The last compound gear before a steering servo's output runs at up to 230 rpm on a 1.2 mm steel pin. Measured from its lower end, an acetal pinion of 9 teeth, module 0.4, 4.6 mm over the tips, drives it at 7.2 mm centres between 3.7 and 6.7 mm, and must turn it 3 times slower. It drives the output wheel, 21 teeth of module 0.6, 13.25 mm over the tips, at 8.7 mm centres between −0.25 and 3.7 mm, slowing it 2.63 to 1. All teeth have a 20 degree pressure angle. A 3.4 mm boss of the lid supports the pin and reaches down to 5.47 mm. A knock on the steering puts 158 mN m through the gear. Yearly quantity: 200,000.

Strength decides this one. In a knock its small teeth carry 158 / 2.4 = 66 N, and root stress is estimated at 66 MPa there and 77 MPa in the wheel. Plain nylon is good for about 45. With 30% glass it takes about 100, so the gear is moulded in that.

The ratios call for an 8-tooth pinion and a 27-tooth wheel. The pinion is 4.15 mm long, so the wheel above clears the output wheel by 0.45 mm. The wheel's face is 2.55 mm.

The lid's boss comes down inside the wheel, so the top has a cup 4 mm wide and 1.3 mm deep, with 0.3 mm of room round the boss. Its floor is the upper thrust face. The 1.24 mm bore leaves 1.3 mm of material under the pinion's teeth.

Three gates round the cup fill the wheel evenly, which matters because glass fibres make uneven flow shrink out of round.

CAD program (FreeCAD, mm):

```python
"""Third gear."""

import FreeCAD as App
import Part
from FreeCAD import Vector
from math import acos, cos, degrees, pi, radians, sin, tan


class Stage:
    def __init__(self, module, pinion, wheel, centres, face, shift, pinion_tip_d, wheel_tip_d, backlash):
        self.module = module
        self.pinion = pinion
        self.wheel = wheel
        self.centres = centres
        self.face = face
        self.shift = shift
        self.pinion_tip_d = pinion_tip_d
        self.wheel_tip_d = wheel_tip_d
        self.backlash = backlash


LEAD_IN = 0.3
MOTOR_L = 15
MOTOR_REAR_Z = 1.4
STAGE_1 = Stage(0.3, 7, 38, 6.8, 0.8, 0.5, 2.9, 11.85, 0.03)
STAGE_2 = Stage(0.25, 11, 47, 7.2, 1.9, 0.25, 3.4, 11.95, 0.025)
STAGE_3 = Stage(0.4, 9, 27, STAGE_2.centres, 2.55, 0.25, 4.6, 11.25, 0.04)
STAGE_4 = Stage(0.6, 8, 21, 8.7, 3.7, 0.15, 6.2, 13.25, 0.04)
PRESSURE_ANGLE, TIP_CLEARANCE, ROOT_RISE = 20, 0.25, 0.5  # the last two in modules
FACE_ROOM = 0.25
WHEEL_GAP = 0.45  # between wheels that overlap; end play and rocking leave 0.1 of it
GATES, GATE_WELL_D, GATE_WELL_H = 3, 1.4, 0.2  # each gear is fed through a ring of pin gates, sunk where a face runs
GEAR_3_GATE_R = 3.3
PIN_A_D = 1.2
BORE_PLAY = 0.04
BORE_A_D = PIN_A_D + BORE_PLAY
GEAR_3_CUP_D = 4
GEAR_3_CUP_H = 1.3
DECK_T = 0.8
UNDER_DECK_Z = MOTOR_REAR_Z + MOTOR_L
DECK_Z = UNDER_DECK_Z + DECK_T
GEAR_1_Z = DECK_Z + FACE_ROOM
GEAR_2_Z = GEAR_1_Z + STAGE_1.face + WHEEL_GAP
GEAR_3_Z = GEAR_2_Z + STAGE_2.face + WHEEL_GAP
WHEEL_3_Z = GEAR_3_Z + STAGE_4.face + WHEEL_GAP
GEAR_TOP_Z = WHEEL_3_Z + STAGE_3.face
GEAR_3_H = GEAR_TOP_Z - GEAR_3_Z


def polar(r, angle, z):
    return Vector(r * cos(radians(angle)), r * sin(radians(angle)), z)


def involute(angle):
    return tan(angle) - angle


def teeth(z, module, count, shift, tip_d, root_d, backlash=0.0):
    """Involute spur teeth with round roots, the first one on +X."""
    alpha = radians(PRESSURE_ANGLE)
    base, root, tip = module * count / 2 * cos(alpha), root_d / 2, tip_d / 2
    at_base = (pi / 2 + 2 * shift * tan(alpha) - backlash / module) / count + involute(alpha)
    foot = max(base, root + ROOT_RISE * module)
    radii = (foot, foot + 0.45 * (tip - foot), tip)
    flank = [(r, degrees(at_base - involute(acos(base / r)))) for r in radii]
    step, foot_angle = 360 / count, flank[0][1]
    edges = []
    for k in range(count):
        mid = k * step
        rise = [polar(r, mid - a, z) for r, a in flank]
        fall = [polar(r, mid + a, z) for r, a in reversed(flank)]
        edges += [
            Part.Arc(*rise).toShape(),
            Part.LineSegment(rise[-1], fall[0]).toShape(),
            Part.Arc(*fall).toShape(),
            Part.Arc(fall[-1], polar(root, mid + step / 2, z), polar(foot, mid + step - foot_angle, z)).toShape(),
        ]
    return Part.Face(Part.Wire(edges))


def root_d(stage, mate_tip_d):
    return 2 * (stage.centres - TIP_CLEARANCE * stage.module) - mate_tip_d


def pinion_teeth(z, stage):
    return teeth(z, stage.module, stage.pinion, stage.shift, stage.pinion_tip_d, root_d(stage, stage.wheel_tip_d))


def wheel_teeth(z, stage):
    """The wheel takes the shift that the centres leave, and all the backlash."""
    alpha, count = radians(PRESSURE_ANGLE), stage.pinion + stage.wheel
    working = acos(stage.module * count / 2 * cos(alpha) / stage.centres)
    shift = count * (involute(working) - involute(alpha)) / (2 * tan(alpha)) - stage.shift
    return teeth(z, stage.module, stage.wheel, shift, stage.wheel_tip_d, root_d(stage, stage.pinion_tip_d), stage.backlash)


def gate_wells(z, r):
    """Sunk into the face at z, so that the stubs of the gates stay below it."""
    return [
        Part.makeCylinder(GATE_WELL_D / 2, 2 * GATE_WELL_H, polar(r, k * 360 / GATES, z - GATE_WELL_H))
        for k in range(GATES)
    ]


pinion = pinion_teeth(0, STAGE_4).extrude(Vector(0, 0, GEAR_3_H - STAGE_3.face))
wheel = wheel_teeth(GEAR_3_H - STAGE_3.face, STAGE_3).extrude(Vector(0, 0, STAGE_3.face))
gear = pinion.fuse(wheel).removeSplitter()
gear = gear.cut(Part.makeCylinder(BORE_A_D / 2, GEAR_3_H))
gear = gear.cut(Part.makeCylinder(GEAR_3_CUP_D / 2, GEAR_3_CUP_H, Vector(0, 0, GEAR_3_H - GEAR_3_CUP_H)))
gear = gear.cut(Part.makeCone(BORE_A_D / 2 + LEAD_IN, BORE_A_D / 2, LEAD_IN))
for well in gate_wells(GEAR_3_H, GEAR_3_GATE_R):
    gear = gear.cut(well)

result = gear
Part.show(result)
```
